Fixed to the machine, this housing carries a swivel drive and passes air and signals to a rotor inside it. Datum: underside z = 0, rotor axis x = y = 0.

- Drive on top, z 41: M6 and 9 mm sleeves at x ±40; a 28 mm bearing protrudes 0.6.
- Rotor: O-rings for a 22 mm bore, air holes at z 17.8, 22.6, 27.4, 32.2; bearing 15 × 21 × 4 from z 9.5.
- Four M5 fittings, 8 mm across, on the −y side, 6 bar.
- Plug carrier 34.1 × 6 in the face y 30, centre z 20, locked by an M2.5 screw from below; 31.4 mm board at y 16, M3 at x ±12.
- Flat cable, 5.5 wide, coiled round the 14.8 mm rotor foot below z 8.6, then led to the board; gripped by 4 mm cord.
- Cover 56 × 44 × 2.28, M3 at (±23, ±16), behind the underside.
- Machine: M6, 9 mm sleeves at (±38, ±17).
- 1,200 a year.

The rotor's air holes sit 4.8 mm apart in height, but the fittings are 8 mm across. I stagger the inlets in two columns 10 mm apart, so that neighbours in a column have 9.6 mm between centres.

Each inlet ends in a ring groove, 27 mm across and 1.5 mm wide, so air reaches the rotor at every angle. The grooves have ramped edges, because the O-rings slide over them at assembly and a bare drilled edge would nick them.

With so many holes from four sides, I mill it from solid 6061, 100 mm round with flats 60 mm apart. A casting's pores could join two air lines. The 22 mm bore, grooves and bearing seat are turned last, in one chucking, to keep the O-rings' squeeze even. Anodising gives them a hard surface to run on.

Below, a 27.2 mm well holds the coiled cable. A slit leads from its rim to the plug room, with a seat for the gripping cord. The cover's recess is 2.7 mm deep, so the cover stays 0.4 mm behind the mounting face.

The model, in build123d:

```python
"""Transfer housing."""

from math import radians, tan
from build123d import *

SEAL_LEAD, SEAL_ANGLE = 0.6, 30  # the ramp at a bore's mouth that a seal passes
MOUNT_X = 40
MOUNTS = [(x, 0) for x in (-MOUNT_X, MOUNT_X)]
SLEEVE_D = 9
SLEEVE_RECESS = 2.1
LEAD = 0.3  # chamfer at the mouth of a fit
HOUSING_D, HOUSING_W, HOUSING_H = 100, 60, 41
INLET_Z, INLET_STEP, INLET_X = 17.8, 4.8, 5
INLETS = [(INLET_X * (-1) ** k, INLET_Z + k * INLET_STEP) for k in range(4)]
FITTING_SEAT_D = 8.3
INLET_SINK = 2
FITTING_TAP, FITTING_DRILL, INLET_BORE = 4.8, 6.2, 2.5
INSERT_Z = 20
INSERT_SEAT_D = 34.2
INSERT_T = 6
SET_SCREW_D = 2.5
PLUG_ROOM_D, PLUG_ROOM_Y = 32, 16
UNION_D, UNION_LEAD = 22, 0.4  # bore of the rotary union
AIR_GROOVE_D, AIR_GROOVE_W, AIR_RAMP, INLET_END = 27, 1.5, (0.25, 0.35), 11.6  # an inlet ends in a ring groove with ramps (deep, long), so no O-ring meets a drilled edge
UNION_BEARING, UNION_Z, UNION_RELIEF_D = (15, 21, 4), 9.5, 19  # 6702
FOOT_ROOM_D, FOOT_ROOM = 28.6, 1  # under the foot bearing
COVER = (56, 44)
COVER_R = 6
COVER_PLAY = 0.3
COVER_RECESS = 2.7
COVER_SCREWS = [(x, y) for x in (-23, 23) for y in (-16, 16)]
COVER_TAP = 6.5
COVER_DRILL = 8
HOUSING_HEAD_D, HOUSING_HEAD = 11, 26
FEET = [(x, y) for x in (-38, 38) for y in (-17, 17)]  # M6 with centring recesses
FOOT_TAP, FOOT_DRILL = 14, 16.5
COIL_D, COIL_TOP, COIL_TIP_R, SLIT_W = 27.2, 8.6, 1, 2.1
SLIT_X, BAY_X, BAY_W, BAY_R = COIL_D / 2 - SLIT_W, -6, 4.8, 1.8  # the way from the coil to the plug room
GRIP_SEAT_D = 3.5
GRIP_Y = 12.5
BOARD_TAP = 5
BOARD_DRILL = 6.5
PLUG_BOARD_SCREWS = [(-12, 0), (12, 0)]
COARSE = {2.5: 0.45, 3: 0.5, 4: 0.7, 5: 0.8, 6: 1}
CLEARANCE = {5: 5.5, 6: 6.6}
UP, DOWN = (0, 0, 1), (0, 0, -1)
HOUSING_GRIP = (SLIT_X + GRIP_SEAT_D / 2, GRIP_Y)


def half_section(outline):
    """The half section of a round piece from its (diameter, z) corners."""
    with BuildSketch(Plane.XZ) as section:
        Polygon(*[(d / 2, z) for d, z in outline], align=None)
    return section.sketch


def holes(places, way, steps):
    """Cuts a stepped hole, given as (diameter, depth) corners, from each place along way."""
    outline = [(0, 0), *steps] + [(0, steps[-1][1])] * (steps[-1][0] > 0)
    with BuildPart(mode=Mode.PRIVATE) as cutter:
        revolve(half_section(outline), Axis.Z)
    add([Plane(place, z_dir=way).location * cutter.part for place in places], mode=Mode.SUBTRACT)


def level(points, z):
    return [(x, y, z) for x, y in points]


def point_length(d):
    return d / 2 / tan(radians(59))


def plain(d, depth, start=0):
    return [(d, start), (d, depth)]


def drilled(d, depth, start=0):
    return [*plain(d, depth, start), (0, depth + point_length(d))]


def recess(d, depth, lead=LEAD):
    return [(d + 2 * lead, 0), *plain(d, depth, lead)]


def ramp(d, lead=SEAL_LEAD, start=0):
    return [(d + 2 * lead, start), (d, start + lead / tan(radians(SEAL_ANGLE)))]


def tapped(d, thread, depth, start=0):
    return [*plain(d, thread, start), *drilled(d - COARSE[d], depth, thread)]


def groove(outside, d, middle, width):
    return [(outside, middle - width / 2), (d, middle - width / 2), (d, middle + width / 2), (outside, middle + width / 2)]


def housing_section():
    with BuildSketch() as section:
        Circle(HOUSING_D / 2)
        Rectangle(HOUSING_D + 1, HOUSING_W, mode=Mode.INTERSECT)
    return section.sketch


INLET_DEPTH = HOUSING_W / 2 - INLET_END
SET_SCREW_Y = (HOUSING_W - INSERT_T) / 2


def fitting_hole(sink):
    return [*plain(FITTING_SEAT_D, sink), *tapped(5, sink + FITTING_TAP, sink + FITTING_DRILL, sink)]


def coil_room():
    """A round well for the coil, and a slit from its rim to a bay under the plug room."""
    with BuildSketch() as section:
        Circle(COIL_D / 2)
        with Locations((SLIT_X, 0)):
            Rectangle(SLIT_W, PLUG_ROOM_Y + BAY_W / 2, align=Align.MIN)
        with Locations((BAY_X, PLUG_ROOM_Y)):
            RectangleRounded(COIL_D / 2 - BAY_X, BAY_W, BAY_R, align=Align.MIN)
        fillet(section.vertices().filter_by_position(Axis.X, SLIT_X - 0.01, SLIT_X + 0.01), COIL_TIP_R)
    return section.sketch


UNION_STEP = HOUSING_H - UNION_Z - UNION_BEARING[2]
UNION_BORE = [*plain(FOOT_ROOM_D, FOOT_ROOM), *ramp(UNION_D, UNION_LEAD, FOOT_ROOM), (UNION_D, UNION_STEP), *[(d, UNION_STEP + z) for d, z in recess(*UNION_BEARING[1:])],
              *plain(UNION_RELIEF_D, HOUSING_H - COIL_TOP + 1, HOUSING_H - UNION_Z)]

flat, (deep, long) = HOUSING_W / 2, AIR_RAMP
with BuildPart() as housing:
    extrude(housing_section(), HOUSING_H)
    # rotary union
    holes([(0, 0, HOUSING_H)], DOWN, UNION_BORE)
    holes([(0, 0, z - AIR_GROOVE_W / 2 - long) for x, z in INLETS], UP, [(UNION_D, 0), *groove(UNION_D + 2 * deep, AIR_GROOVE_D, long + AIR_GROOVE_W / 2, AIR_GROOVE_W), (UNION_D, AIR_GROOVE_W + 2 * long)])
    inlets = [(x, -flat, z) for x, z in INLETS]
    holes(inlets, (0, 1, 0), fitting_hole(INLET_SINK))
    holes(inlets, (0, 1, 0), drilled(INLET_BORE, INLET_DEPTH))
    # plug insert, its set screw, the plug board's screws and the flat cable's room
    holes([(0, flat, INSERT_Z)], (0, -1, 0), [*recess(INSERT_SEAT_D, INSERT_T), *plain(PLUG_ROOM_D, flat - PLUG_ROOM_Y, INSERT_T)])
    holes([(0, SET_SCREW_Y, 0)], UP, plain(SET_SCREW_D, INSERT_Z))
    holes([(x, PLUG_ROOM_Y, INSERT_Z + z) for x, z in PLUG_BOARD_SCREWS], (0, -1, 0), tapped(3, BOARD_TAP, BOARD_DRILL))
    extrude(coil_room(), COIL_TOP, dir=UP, mode=Mode.SUBTRACT)
    holes([(*HOUSING_GRIP, 0)], UP, plain(GRIP_SEAT_D, COIL_TOP))
    with BuildSketch():
        RectangleRounded(*(size + 2 * COVER_PLAY for size in COVER), COVER_R + COVER_PLAY)
    extrude(amount=COVER_RECESS, mode=Mode.SUBTRACT)
    holes(level(COVER_SCREWS, COVER_RECESS), UP, tapped(3, COVER_TAP, COVER_DRILL))
    # to the body, and to the machine
    holes(level(MOUNTS, 0), UP, [*plain(HOUSING_HEAD_D, HOUSING_HEAD), *plain(CLEARANCE[6], HOUSING_H, HOUSING_HEAD)])
    holes(level(MOUNTS, HOUSING_H), DOWN, recess(SLEEVE_D, SLEEVE_RECESS))
    holes(level(FEET, 0), UP, [*recess(SLEEVE_D, SLEEVE_RECESS), *tapped(6, FOOT_TAP, FOOT_DRILL, SLEEVE_RECESS)])

result = housing.part
```
